Push button for a toy transmitter, passing a finger's push on to a switch. Datum: the top of the circuit board, on the switch's axis.
- The switch's plunger is 3.5 mm in diameter and ends at 8.0 mm. It moves 0.3 mm, needs 1.6 N and returns by itself.
- The shell guides the button in an opening 10.4 × 5.9 mm with rounded corners, from 9.6 to 11.5 mm. Under the opening, around it, the shell's face is at 9.6 mm.
- The button must not fall out upward, and tolerances must never hold the switch down.
- It is dropped into the upturned shell before the board goes on, and gets no fixing of its own.
- The finger face should stand clear of the shell, up to 15 mm at most.
- Made 400,000 times a year.

Nothing fixes this button; it is trapped between shell and switch. A flange of 12.4 × 7.9 mm is wider than the opening and keeps it in. The flange runs from 8.0 to 9.2 mm, so 0.4 mm stays free below the shell's face, and stacked tolerances don't press the switch.

The body is 10 × 5.5 mm at the flange, 0.2 mm clear of the guide all round. It narrows by 0.7° a side as draft, and its top edge is rounded to 0.8 mm. The finger face is at 13.8 mm.

A solid block would sink as it cools. Two round pockets from below leave walls and top of about 1.2 mm, with a rib between them, 1.1 mm at its narrowest, on the switch's axis. The rib pushes the plunger, which is too wide to enter a pocket.

The button is injection moulded in ABS, with the mould's parting at the underside of the flange and no slides.

The part in CadQuery (millimetres):

```python
"""Button. Its origin is on the switch's axis, 1.2 mm below the top of the circuit board (RADIO_TOP)."""

import math
import cadquery as cq

PIVOT_Z = 7.2
MODULE_BELOW = 6
BUTTON_L = 10
BUTTON_W = 5.5
BUTTON_TOP = 15
GUIDE_Z = 10.8
FLANGE_Z = GUIDE_Z - 0.4  # free play over a button's flange, so that tolerances never hold its switch down
RADIO_TOP = PIVOT_Z - MODULE_BELOW
SWITCH_H = 8


def tan(degrees):
    return math.tan(math.radians(degrees))


def peg(at, d, z0, z1, draft=0.0):
    """A round pin of diameter d at z0 that widens by its draft toward z1."""
    height = abs(z1 - z0)
    wider = d / 2 + height * tan(draft)
    return cq.Solid.makeCone(d / 2, wider, height, cq.Vector(*at, z0), cq.Vector(0, 0, z1 - z0))


def make_button():
    foot = RADIO_TOP + SWITCH_H
    button = (
        cq.Workplane("XY", origin=(0, 0, FLANGE_Z))
        .placeSketch(cq.Sketch().rect(BUTTON_L, BUTTON_W).vertices().fillet(2))
        .extrude(BUTTON_TOP - FLANGE_Z, taper=0.7)
        .faces(">Z")
        .edges()
        .fillet(0.8)
    )
    flange = (
        cq.Workplane("XY", origin=(0, 0, foot))
        .rect(BUTTON_L + 2.4, BUTTON_W + 2.4)
        .extrude(FLANGE_Z - foot)
        .edges("|Z")
        .fillet(2.5)
    )
    button = button.union(flange)
    for x in (-2.2, 2.2):  # cored out on both sides of the rib that works the switch
        button = button.cut(cq.Workplane(obj=peg((x, 0), BUTTON_W - 2.4, BUTTON_TOP - 1.2, foot, 1)))
    return button


result = make_button()
```
